At the top of a home gym's rear upright, a horizontal beam is joined on by the owner. This part stays on the upright and receives the beam.

- Datum: the upright's flat front face, at the height of the beam's axis.
- Beam: 45 x 45 mm tube, painted, its square end 8 mm in front of the face. An 11 mm hole for an M10 bolt crosses it from side to side, 32 mm from the face.
- The beam is lowered in from above.
- Nothing may stand above the beam's top, 22.5 mm over its axis.
- Worst loads at the bolt: 460 N toward the upright, 190 N upward, 170 N sideways.
- Dry indoor use; 6,000 a year.

The beam comes down from above and is held by one cross bolt, so a U open at top, bottom and front does the job. I fold it from 3 mm S235 sheet. At 6,000 a year it can come off a progressive die; it is then welded to the upright and powder coated.

The gap is 46 mm, 1 mm over the tube, for tube tolerance and paint. The back is 3 mm thick, which leaves 5 mm to the beam's end and clears the 3 mm inside bend radius. The ears are 44 mm high, so they stay half a millimetre below the beam's top. They end in a 22 mm radius round the 11 mm hole, leaving 16.5 mm of steel beyond it.

Sideways load governs. If one ear takes all 170 N at 29 mm from the back, that is 4.9 N·m on a 44 x 3 mm section, or 75 MPa.

The part in OpenSCAD (millimetres):

```openscad
// Beam fork. The origin is on the upright's face at the height of the beam's axis; z points forward, y up.

$fn = 96;

SHEET = 3;
BEAM = [45, 45, 2];
M10_HOLE = 11;
FIT = 1;
BEAM_BOLT = 32;

inner = BEAM[0] + FIT;
axle = BEAM_BOLT;
width = 44;
hole = M10_HOLE;
thickness = SHEET;

// A rectangle that stands on y = 0, with its lower corners rounded.
module round_bottom(width, height, r) {
    hull() {
        for (side = [-1, 1])
            translate([side * (width / 2 - r), r])
                circle(r);
        translate([-width / 2, r])
            square([width, height - r]);
    }
}

// A U that stands on z = 0.
module channel(inner, height, width, thickness = SHEET, inside = 1) {
    rotate([90, 0, 0])
        linear_extrude(width, center = true)
            difference() {
                round_bottom(inner + 2 * thickness, height, (inside + 1) * thickness);
                translate([0, thickness])
                    round_bottom(inner, height, inside * thickness);
            }
}

module profile() {
    rotate([90, 0, 90])
        linear_extrude(2 * inner, center = true)
            difference() {
                union() {
                    translate([-width / 2, 0])
                        square([width, axle]);
                    translate([0, axle])
                        circle(d = width);
                }
                translate([0, axle])
                    circle(d = hole);
            }
}

intersection() {
    channel(inner, axle + width, width, thickness);
    profile();
}
```
